Four bought castors carry part of a pallet vehicle's weight. Each needs a mount between its top plate and the edge of an upright steel plate. One design must serve all four: 1,200 a year.

From the castor's swivel axis, x outboard:

- Castor plate: 84 x 84, 10 thick, with M8 threads at 64 x 64. Screws go in from above; their heads are 13 mm across.
- At the rear, the upright plate runs lengthwise, from x = 46 to 61. It comes from ahead of the castor plate and ends 32 behind the axis.
- At the front, it runs across the vehicle, from 2 ahead of the axis to 18 behind it, as far out as x = 42.
- Both uprights stand on the mount's top; their edges are cut to suit its height.
- Load: 4.1 kN upwards at the wheel, which trails the axis by 20 in any direction.
- Indoor floors with 5 mm steps.

The rear position decides the strength, because the castor hangs beside its upright. With the wheel trailing inboard, 4.1 kN acts 46 + 20 = 66 mm from the upright's face, or 271 N m. The mount is 84 wide, but the upright ends 10 short of its rear edge and holds only 74. That width, 12 thick, has 1,776 mm³ and sees 153 MPa. At 8 mm it would see 343, too near the yield of S355.

It is a flat laser-cut plate, welded to its upright. It reaches from 44 inboard to 72 outboard, which leaves an 11 mm ledge beyond the rear upright for the outer weld. The four 9 mm holes follow the castor's pattern. Screw heads stay 7.5 mm clear of either upright, so a key reaches them and a castor can be changed from above. The shape is symmetrical front to back, so there are no left and right versions.

The part in FreeCAD (millimetres):

```python
"""Castor pad."""

import FreeCAD as App
import Part
from FreeCAD import Vector

CASTOR_PLATE = (84, 84, 10)
CASTOR_BOLTS = (64, 64)
CASTOR_PAD_THICK, CASTOR_PAD_X = 12, (-44, 72)  # from the castor; +x is outboard
CLEAR = {3: 3.4, 4: 4.5, 5: 5.5, 6: 6.6, 8: 9, 10: 11}
SIDES = (-1, 1)


def grid_of(pitch, at=(0, 0)):
    return sorted({(at[0] + i * pitch[0] / 2, at[1] + j * pitch[1] / 2) for i in SIDES for j in SIDES})


def holes(points, d, z0, z1):
    return [Part.makeCylinder(d / 2, z1 - z0, Vector(x, y, z0)) for x, y in points]


def panel(x0, x1, y0, y1, radius, thick):
    box = Part.makeBox(x1 - x0, y1 - y0, thick, Vector(x0, y0, 0))
    upright = [e for e in box.Edges if abs(e.CenterOfMass.z - thick / 2) < 1e-6]
    return box.makeFillet(radius, upright)


pad = panel(*CASTOR_PAD_X, -CASTOR_PLATE[1] / 2, CASTOR_PLATE[1] / 2, 8, CASTOR_PAD_THICK)
result = pad.cut(holes(grid_of(CASTOR_BOLTS), CLEAR[8], 0, CASTOR_PAD_THICK))

Part.show(result)
```
